Under the right half of a robot's lifting deck runs one beam, which takes the load to the lift. x is measured rearward from the deck's middle, y from its centreline.

The deck plate, 2.5 mm aluminium with 11 mm holes for the screws, is welded on top; no head may stand above it. M6 screws, put in from above, hold two lifting yokes against its underside (x −187 at y 101 and 119; x 248 at y 83 and 101) and two guide posts (x −64 and 113, y 88). A yoke's foot is 36 mm long. Yokes and posts need some adjustment. M6 heads are 10 mm wide and 6 mm high.

The worst load is 490 N at x −350, y 125. The deck's rim stands at x −388. A soft safety strip round an opening at the nose reaches y 86.5, back to x −293, with a 39 mm corner. 200 a year.

The load hangs out ahead of the front yoke, with 490 × 0.145 = 71 N m at the edge of its foot. A bar of 63 × 10 mm bears that with 68 N/mm². So the rail is 10 mm 6061 aluminium, laser-cut, with its screw holes then milled on a router.

It runs from the rim at the nose to x 345 and lies between y 72 and 135, which covers every screw. Beside the safety strip it narrows to start at y 88, and tapers back to full width round the strip's corner.

Each hole is 7 mm, which leaves yokes and posts room to be set. An 11 mm counterbore, 4 mm deep, adds to the plate's 2.5 mm, so a 6 mm head ends 0.5 mm below the deck. Five slots lighten the rail. Where 24 mm of bar is left, 51 N m would mean 127 N/mm², so the welded plate must share the load there.

The part in OpenSCAD (millimetres):

```openscad
// Right deck rail.

$fn = 96;

length = 780;
rim_t = 2;
post_xs = [-64, 113];
post_y = 88;
yoke_xs = [-187, 248];
yoke_hole_ys = [83, 101, 119];  // the front yokes use the outer two holes, the rear ones the inner two
deck_hole_d = 11;
rail_t = 10;
rail_end_x = 345;
rail_ys = [72, 135];
rail_sink = 4;
rail_hole_d = 7;  // posts and yokes are set in the wide holes
rail_nose_y = 88;
rail_taper_xs = [-318, -292];  // the rails run on beside the opening at the nose to the rim
rail_slots = [  // x, y, length, width
    [-346, 111.5, 60, 21],
    [-125, 103.5, 80, 24],
    [25, 103.5, 130, 39],
    [180, 103.5, 90, 39],
    [300, 103.5, 66, 39]
];
eps = 0.01;

function unit(v) = v / norm(v);

// Points of the arc of radius r that rounds corner p between its neighbours a and b.
function corner_arc(a, p, b, r) =
    let (
        u = unit(a - p),
        v = unit(b - p),
        half = acos(u * v) / 2,
        centre = p + unit(u + v) * r / sin(half),
        start = p + u * r / tan(half) - centre,
        from = atan2(start[1], start[0]),
        turn = sign(cross(p - a, b - p)) * (180 - 2 * half),
        n = ceil($fn * abs(turn) / 360)
    )
    [for (i = [0:n]) centre + r * [cos(from + turn * i / n), sin(from + turn * i / n)]];

// A closed polygon; the third number in a point is the radius of that corner.
module outline(points) {
    n = len(points);
    xy = [for (p = points) [p[0], p[1]]];
    polygon([
        for (i = [0:n - 1])
            each corner_arc(xy[(i + n - 1) % n], xy[i], xy[(i + 1) % n], points[i][2])
    ]);
}

// Rounded rectangles (x, y, length, height); they end in half rounds where r is too large for them.
module windows(rectangles, r) {
    for (w = rectangles) {
        corner_r = min(r, w[3] / 2);
        translate([w[0], w[1]])
            hull()
                for (sx = [-1, 1], sy = [-1, 1])
                    translate([sx * (w[2] / 2 - corner_r), sy * (w[3] / 2 - corner_r)])
                        circle(r = corner_r);
    }
}

// A screw hole through the rail, with its wide part sunk from the top.
module screw_hole() {
    translate([0, 0, -eps])
        cylinder(d = rail_hole_d, h = rail_t + 2 * eps);
    translate([0, 0, rail_t - rail_sink])
        cylinder(d = deck_hole_d, h = rail_sink + eps);
}

post_centres = [for (x = post_xs) [x, post_y]];
yoke_screws = [for (i = [0, 1], j = [0, 1]) [yoke_xs[i], yoke_hole_ys[j + 1 - i]]];

module deck_rail_right() {
    x0 = rim_t + 0.3 - length / 2;
    difference() {
        linear_extrude(rail_t)
            outline([
                [x0, rail_nose_y, 3],
                [rail_taper_xs[0], rail_nose_y, 20],
                [rail_taper_xs[1], rail_ys[0], 20],
                [rail_end_x, rail_ys[0], 10],
                [rail_end_x, rail_ys[1], 10],
                [x0, rail_ys[1], 3]
            ]);
        translate([0, 0, -eps])
            linear_extrude(rail_t + 2 * eps)
                windows(rail_slots, 12);
        for (p = concat(post_centres, yoke_screws))
            translate(p)
                screw_hole();
    }
}

deck_rail_right();
```
